A rocker in each fork of a pallet truck swings the load rollers down. It turns through about 61° on this axle, which spans the fork.

Positions across the fork, from its centreline:
- Rocker: two dry bushes of 20 mm bore, each from 28 to 58 mm out.
- Supports: a 10 mm lug centred 64.25 mm out, and the fork's 6 mm flange with its outer face at 87.5 mm. Both have reamed 20 mm bores, on both sides.
- An M5 set screw with a 3.5 mm dog point comes up through the middle of one lug.

The load is up to 36 kN, shared by both bushes. Nothing may stand out beyond the flanges, because the fork slides into pallets. The axle is pushed in and out from the side. No grease. 600 a year.

Because it must pass through every bore from one side and end flush, this is a plain pin without a head: 175 mm long, 19.95 mm in diameter, with a 1 mm chamfer at each end to find the bushes.

Bending settles the steel. Each bush presses with 18 kN, 43 mm out, and the lug supports it at 64 mm, so the moment is 18,000 × 21 = 378 N·m. On a 19.95 mm round, with a section modulus of 780 mm³, that is about 485 MPa. Heat-treated 42CrMo4 carries it; mild steel would not. The surface is hardened and ground centreless, because dry bushes wear on a soft or rough shaft.

A groove 3.7 mm wide, down to 17 mm diameter, takes the set screw's point and stops the axle from sliding. It lies inside the lug, outside the span where the bending is greatest.

The model, in CadQuery:

```python
"""Rocker axle."""

import cadquery as cq

PLATE_T = 10
FORK_W = 175
LINK_GAP = 1
ROLLER_W = 70
SHIM_T = 2
ROLLER_PLAY = 0.25
BOGIE_Y = ROLLER_W / 2 + SHIM_T + ROLLER_PLAY + PLATE_T / 2
ROCKER_Y = BOGIE_Y + PLATE_T + LINK_GAP
AXLE_LUG_Y = ROCKER_Y + PLATE_T + LINK_GAP
PIN_BORE = 20
PIN_D = 19.95
GROOVE_D = 17
GROOVE_W = 3.7


def plain(length, d=PIN_D):
    return (
        cq.Workplane("XY")
        .circle(d / 2)
        .extrude(length / 2, both=True)
        .faces("|Z")
        .edges()
        .chamfer(1)
    )


def groove(z):
    """For the dog point of a set screw."""
    return (
        cq.Workplane("XY", origin=(0, 0, z - GROOVE_W / 2))
        .circle(PIN_BORE)
        .circle(GROOVE_D / 2)
        .extrude(GROOVE_W)
    )


result = plain(FORK_W).cut(groove(AXLE_LUG_Y))
```
